A lift's ball screw hangs from a pair of angular contact bearings. The block that holds them passes the whole lifting force to a plate.

Datum: the screw's axis, 4.5 mm below the bearings' underside.

- Bearings: two 7000, each 26 mm outside and 8 mm high. A cover from above must clamp their outer rings, with four M3 screws on a 28 mm square. Outer rings may be supported only outside 22 mm diameter.
- A rubber stop ring is pressed in from below: spigot 22.3 mm in diameter and 3 mm long, flange 30 mm.
- Mounting face: 33 mm from the axis. M5 screws come through at x = ±6.5 and enter 10.5 mm; 4 mm dowels, 8 mm proud, stand at x = ±16. All are 10 mm above a level 4.5 mm under the bearings.
- Axial force: 720 N, with peaks of 2,150 N both ways.
- Make one a year.

The bearing seat comes first, as it sets the screw's line. It is 26 mm in diameter and 15.5 mm deep, while the pair is 16 mm high. The bearings therefore stand 0.5 mm proud, and the cover clamps the rings instead of landing on the block.

Below, a 22 mm bore leaves a shoulder 2 mm wide that carries the hanging load: 2,150 / 151 mm² = 14 MPa. The same bore grips the stop ring's spigot and keeps it 1.5 mm from the bearings.

The block is 42 mm wide and 20 mm high. That width leaves over 5 mm of metal on either side of the M3 threads. Force at 33 mm from the plate tips the block about its edge: 2,150 × 33 / 10 / 2 = 3.5 kN on each M5 screw at the peak, 1.2 kN normally.

I mill it from aluminium 6061-T6 and bore the seat in the first set-up. Two dowel holes of 4.03 mm bring the block back to its line after service.

CAD program (CadQuery, mm):

```python
"""Head block."""

import cadquery as cq

SIDES = (-1, 1)
PITCH = {3: 0.5, 4: 0.7, 5: 0.8, 6: 1, 8: 1.25}
EASY = 0.03
LEAD_IN = 0.5
BACK_T = 15
SCREW_Y = 48
HEAD_BLOCK_H = 20
HEAD_BLOCK_W = 42
HEAD_COVER_BOLTS = 28
HEAD_SEAT = 15.5
DRIVE_DOWEL_D, DRIVE_DOWEL_L = 4, 16
HEAD_FIXING = [(s * 6.5, 10) for s in SIDES], [(s * 16, 10) for s in SIDES]
LIFT_BUFFER_D = 22


def square_of(w, h=None):
    return [(i * w / 2, j * (h or w) / 2) for i in SIDES for j in SIDES]


def drill(body, face, d, points, depth):
    return body.copyWorkplane(face).pushPoints(points).hole(d, depth)


def tap(body, face, m, points, depth):
    """A blind thread over its deeper tap hole."""
    body = drill(body, face, m, points, depth)
    return drill(body, face, round(m - PITCH[m], 1), points, depth + 2.5 * PITCH[m])


TO_BACK_PLATE = BACK_T - SCREW_Y

top = cq.Workplane("XY", origin=(0, 0, HEAD_BLOCK_H))
mounting = cq.Workplane("XZ", origin=(0, TO_BACK_PLATE, 0))


def fixing_holes(body, screw_places, dowel_places):
    """In the mounting face, which lies on the plate; the dowels set the block in its line."""
    body = tap(body, mounting, 5, screw_places, 12)
    return drill(body, mounting, DRIVE_DOWEL_D + EASY, dowel_places, DRIVE_DOWEL_L / 2 + 1)


head = (
    cq.Workplane("XY", origin=(0, TO_BACK_PLATE, 0))
    .box(HEAD_BLOCK_W, HEAD_BLOCK_W / 2 - TO_BACK_PLATE, HEAD_BLOCK_H, centered=(True, False, False))
    .copyWorkplane(top)
    .pushPoints([(0, 0)])
    .cboreHole(LIFT_BUFFER_D, 26, HEAD_SEAT)  # two 7000
    .faces("<Z or >Z")
    .edges("%CIRCLE")
    .chamfer(LEAD_IN)
)
head = tap(head, top, 3, square_of(HEAD_COVER_BOLTS), 6.5)
head = fixing_holes(head, *HEAD_FIXING)

result = head
```
